We need the shade for a workshop lamp; it is also the housing for the fittings. Distances are from its closed end. A toggle switch with an M12 bush goes through the centre of that end, its body 29 × 18 mm and 20 mm deep. An M4 earth screw sits 16 mm from the centre and needs bare metal inside. The lampholder, 44 mm across, starts at 47 mm, on a steel bracket that the switch clamps inside the end and that reaches 30 mm from the centre. The bulb, 60 mm across, ends at 185 mm.

On one side, an M10 cord grip enters at 41 mm, and a bracket is held by two 4 mm rivets, 14 mm apart and centred at 69 mm, through a backing plate inside the neck, 32 mm long, 42 mm wide and 2 mm thick, that spreads the load. Nothing may be wider than 240 mm. Each 100 g here costs the arm nearly 1 N m, so keep it light. Bulbs go up to 40 W, and people will grab the rim. 4,000 a year.

Light, round and 4,000 a year means spinning. I use 1.2 mm 3003 aluminium, spun soft in stages with anneals between; it ends about half hard, and the shade weighs roughly 290 g.

A chuck must come out, so the shape only ever opens toward the mouth. The closed end is 70 mm across, which clears the switch, the holder and the holder's bracket. The neck widens 4 degrees a side to 95 mm, enough length for the grip and bracket. Then a cone opens to 208 mm and throws the light wide. The last 13 mm is a nearly straight band, 210 mm at the mouth, which stiffens the edge people grab. Trimming leaves that edge sharp enough to cut a hand, so both its corners are then rounded to 0.5 mm, which leaves 0.2 mm of flat between them. At 206 mm long it covers the bulb by 21 mm. The corners are rounded at 4, 12 and 16 mm so that the sheet flows round them.

The holes are drilled after trimming: 12.2 mm for the switch, 4.5 for the earth screw, 10.3 for the grip and two of 4.1 for rivets. It is painted, white inside, with the earth seat masked.

The model, in OpenSCAD:

```openscad
// Shade.

$fn = 96;

RIVET_HOLE = 4.1;
RIVET_X = 7;
SHADE_T = 1.2;
END_D = 70;
NECK_L = 95;
NECK_TAPER = 4;
CONE_L = 193;
CONE_END_D = 208;
SHADE_L = 206;
MOUTH_D = 210;
SHADE_RADII = [4, 12, 16];  // at the end, the neck's foot and the rim band
EDGE_R = 0.5;  // on both corners of the trimmed edge, which hands grab
BRACKET_AT = 69;
GRIP_AT = 41;
GRIP_HOLE = 10.3;
SWITCH_HOLE = 12.2;  // for an M12 x 1 bush
EARTH_HOLE = 4.5;
BOND_R = 16;  // the earth screw, which also keeps the lampholder's bracket from turning
eps = 0.01;

function neck_r(z) = END_D / 2 + z * tan(NECK_TAPER);

function unit(v) = v / norm(v);

// The left-hand normal of the line from a to b.
function normal(a, b) = let (d = unit(b - a)) [-d.y, d.x];

// The same line, moved in by the sheet's thickness.
function inside_line(line) =
    let (last = len(line) - 1)
    [for (i = [0 : last])
        let (
            j = max(i, 1),
            k = min(i, last - 1),
            a = normal(line[j - 1], line[j]),
            b = normal(line[k], line[k + 1])
        )
        line[i] + (a + b) * SHADE_T / (1 + a * b)];

// The arc that rounds corner p, on the way from a to b.
function fillet(a, p, b, r) =
    let (
        u = unit(a - p),
        v = unit(b - p),
        half = acos(u * v) / 2,
        centre = p + unit(u + v) * r / sin(half),
        first = p + u * r / tan(half) - centre,
        start = atan2(first.y, first.x),
        turn = sign(cross(v, u)) * (180 - 2 * half),
        steps = ceil(abs(turn) * $fn / 360)
    )
    [for (i = [0 : steps])
        let (angle = start + turn * i / steps)
        centre + r * [cos(angle), sin(angle)]];

// The shade's outside, from its axis to its rim, with sharp corners.
outside = [
    [0, 0],
    [END_D / 2, 0],
    [neck_r(NECK_L), NECK_L],
    [CONE_END_D / 2, CONE_L],
    [MOUTH_D / 2, SHADE_L]
];
inside = inside_line(outside);

// Out along the outside, and back along the inside.
corners = concat(outside, [for (i = [len(inside) - 1 : -1 : 0]) inside[i]]);
radii = concat(SHADE_RADII, [
    EDGE_R,
    EDGE_R,
    SHADE_RADII[2] - SHADE_T,
    SHADE_RADII[1] + SHADE_T,
    SHADE_RADII[0] - SHADE_T
]);

module section() {
    polygon(concat(
        [outside[0]],
        [for (i = [1 : len(radii)])
            each fillet(corners[i - 1], corners[i], corners[i + 1], radii[i - 1])],
        [inside[0]]
    ));
}

// On the neck's -X side: z points out of it, x toward the mouth.
module under_neck(z) {
    translate([-neck_r(z), 0, z])
        rotate([0, -90 - NECK_TAPER, 0])
            children();
}

module end_holes() {
    translate([0, 0, -eps]) {
        cylinder(d = SWITCH_HOLE, h = SHADE_T * 2 + eps);
        translate([0, BOND_R, 0])
            cylinder(d = EARTH_HOLE, h = SHADE_T * 2 + eps);
    }
}

module grip_hole() {
    under_neck(GRIP_AT)
        cylinder(d = GRIP_HOLE, h = 8, center = true);
}

module rivet_holes() {
    under_neck(BRACKET_AT)
        for (x = [-RIVET_X, RIVET_X])
            translate([x, 0, 0])
                cylinder(d = RIVET_HOLE, h = 8, center = true);
}

module shade() {
    difference() {
        rotate_extrude($fn = 360)
            section($fn = 96);
        end_holes();
        grip_hole();
        rivet_holes();
    }
}

shade();
```
